Some models pull cables or rods from several directions at once. For them we pack an arm with four equal points at right angles, one in each of 60,000 servo kits a year. Each point needs three throws between 10 and 16 mm for wire ends of 1.7 mm.

It fits a standard servo shaft: 25-tooth spline, 5.9 mm across and 3.3 mm long, held by an M3 x 5 screw with a 6 mm head. The housing's collar is 4 mm below the shaft's end. The fit must be free of play, yet go on and off by hand.

Design for the servo's stall torque of 0.71 N m on a single point, which is 71 N at 10 mm or 44 N at 16 mm. Users may cut off points that they don't need.

Any one point may carry the full 0.71 N m, so the four spring from a common disc of 24.4 mm that takes the inner holes in solid plate. Only the outer part of each point stands free. It is 8.4 mm wide at the disc and narrows to a tip of 2.6 mm radius. With 44 N at 16 mm its root bends at about 44 x 4.6 / 21 = 10 MPa in the 1.8 mm plate.

I mould it in PA6 with 30% glass, which is stiff and fills the small spline teeth. The holes are 1.8 mm, at 10, 13 and 16 mm. Rounded corners where the points meet the disc keep cracks from starting there.

The hub holds the plate 3.7 mm above its lower end, clear of the housing. The socket is 0.015 mm smaller than the spline, so it pushes on by hand without play. A recess of 6.2 mm takes the screw's head. Fine circles are engraved on the top.

CAD program (CadQuery, mm):

```python
"""Four point horn."""

from math import acos, atan2, cos, hypot, pi, radians, sin, tan
import cadquery as cq


class Gear:
    def __init__(self, module, teeth, shift, thin=0, angle=20):
        self.module, self.teeth, self.shift, self.thin, self.angle = module, teeth, shift, thin, angle


SPLINE = Gear(0.22, 25, 0, 0.02, 30)
HORN_HEIGHT, HORN_THICK, HORN_HUB, HORN_SOCKET = 5.5, 1.8, 8.8, 3.1
HORN_GRIP = 0.015  # the socket is so much smaller than the spline, a push fit without play
HORN_RIM, HORN_RIM_HEIGHT, HORN_RECESS, HORN_RECESS_DEPTH, HORN_BORE = 7.8, 0.4, 6.2, 1.1, 3.1
HORN_RING, HORN_TICKS, LINE_WIDTH, LINE_DEPTH = 5.2, 8, 0.4, 0.2
HORN_HOLE = 1.8
X_HOLES, X_DISC, X_ROOT_WIDTH, X_TIP_R, X_RINGS = (10, 13, 16), 24.4, 8.4, 2.6, (7.4, 8.8, 10)


def level(z):
    return cq.Workplane("XY", origin=(0, 0, z))


def polar(r, angle):
    return r * cos(angle), r * sin(angle)


def tip_d(gear):
    return gear.module * (gear.teeth + 2 + 2 * gear.shift)


def root_d(gear):
    return gear.module * (gear.teeth - 2.5 + 2 * gear.shift)


def half_tooth(gear, r):
    """Half the angle that a tooth fills at radius r."""
    pressure, pitch_r = radians(gear.angle), gear.module * gear.teeth / 2
    thick = gear.module * (pi / 2 + 2 * gear.shift * tan(pressure)) - gear.thin
    roll = acos(min(1, pitch_r * cos(pressure) / r))
    return thick / (2 * pitch_r) + tan(pressure) - pressure - tan(roll) + roll


def teeth(gear, size=1):
    """An involute outline with one tooth on +X, scaled by size."""
    root, tip = root_d(gear) / 2, tip_d(gear) / 2
    flank, step = (root, (root + tip) / 2, tip), 2 * pi / gear.teeth
    outline = cq.Workplane("XY")
    for k in range(gear.teeth):
        rise, fall = (
            [polar(r * size, k * step + side * half_tooth(gear, r)) for r in flank] for side in (-1, 1)
        )
        outline = outline.lineTo(*rise[0]) if k else outline.moveTo(*rise[0])
        outline = outline.threePointArc(rise[1], rise[2]).lineTo(*fall[2]).threePointArc(fall[1], fall[0])
    return outline.close()


def turned(points):
    """A half section (radius, height) revolved about Z."""
    return cq.Workplane("XZ").polyline(points).close().revolve(360, (0, 0), (0, 1))


def horn(body, rings):
    """A plate on a splined hub, with a rim round the screw's recess and engraved circles."""
    top, plate, crest = HORN_HEIGHT, HORN_HEIGHT - HORN_THICK, HORN_HEIGHT + HORN_RIM_HEIGHT
    rim, recess, hub = HORN_RIM / 2, HORN_RECESS / 2, HORN_HUB / 2
    body = body.union(turned([(0, 0), (hub - plate * tan(radians(1)), 0), (hub, plate), (0, plate)]))
    body = body.union(turned([(recess, top), (rim + 0.1, top), (rim - 0.1, crest), (recess, crest)]))
    floor = top - HORN_RECESS_DEPTH
    body = body.cut(turned([(0, floor), (recess, floor), (recess + 0.05, top), (recess + 0.3, crest), (0, crest)]))
    body = body.cut(teeth(SPLINE, 1 - HORN_GRIP / tip_d(SPLINE)).extrude(HORN_SOCKET))
    # The lead-in at the mouth of the socket
    mouth, size = tip_d(SPLINE) / 2 - 0.3, 0.5
    body = body.cut(turned([(0, 0), (mouth + size, 0), (mouth - size, 2 * size), (0, 2 * size)]))
    body = body.cut(level(0).circle(HORN_BORE / 2).extrude(top))
    for r in rings:
        body = body.cut(turned([(r, top - LINE_DEPTH), (r + LINE_WIDTH / 2, top), (r - LINE_WIDTH / 2, top)]))
    ticks = (
        level(top - LINE_DEPTH / 2)
        .polarArray((rim + 0.2 + HORN_RING) / 2, 0, 360, HORN_TICKS)
        .rect(HORN_RING - rim - 0.2, LINE_WIDTH / 2)
        .extrude(LINE_DEPTH)
    )
    return body.cut(ticks)


root = (((X_DISC / 2) ** 2 - (X_ROOT_WIDTH / 2) ** 2) ** 0.5, X_ROOT_WIDTH / 2)
reach = (X_HOLES[-1] - root[0], root[1])
lean = atan2(reach[1], -reach[0]) - acos(X_TIP_R / hypot(*reach))
touch = (X_HOLES[-1] + X_TIP_R * cos(lean), X_TIP_R * sin(lean))
root_angle, touch_angle = atan2(root[1], root[0]), atan2(touch[1], touch[0])

outline = level(HORN_HEIGHT - HORN_THICK).moveTo(root[0], -root[1])
for k in range(4):
    a = k * pi / 2
    outline = (
        outline.lineTo(*polar(hypot(*touch), a - touch_angle))
        .threePointArc(polar(X_HOLES[-1] + X_TIP_R, a), polar(hypot(*touch), a + touch_angle))
        .lineTo(*polar(X_DISC / 2, a + root_angle))
        .threePointArc(polar(X_DISC / 2, a + pi / 4), polar(X_DISC / 2, a + pi / 2 - root_angle))
    )
plate = (
    outline.close()
    .extrude(HORN_THICK)
    .edges("|Z")
    .filter(lambda e: abs(hypot(e.Center().x, e.Center().y) - X_DISC / 2) < 0.01)
    .fillet(1)
    .faces(">Z")
    .edges()
    .chamfer(0.2)
)
for r in X_HOLES:
    plate = plate.cut(level(0).polarArray(r, 0, 360, 4).circle(HORN_HOLE / 2).extrude(HORN_HEIGHT + 1))

result = horn(plate, [HORN_RING, *X_RINGS])
```
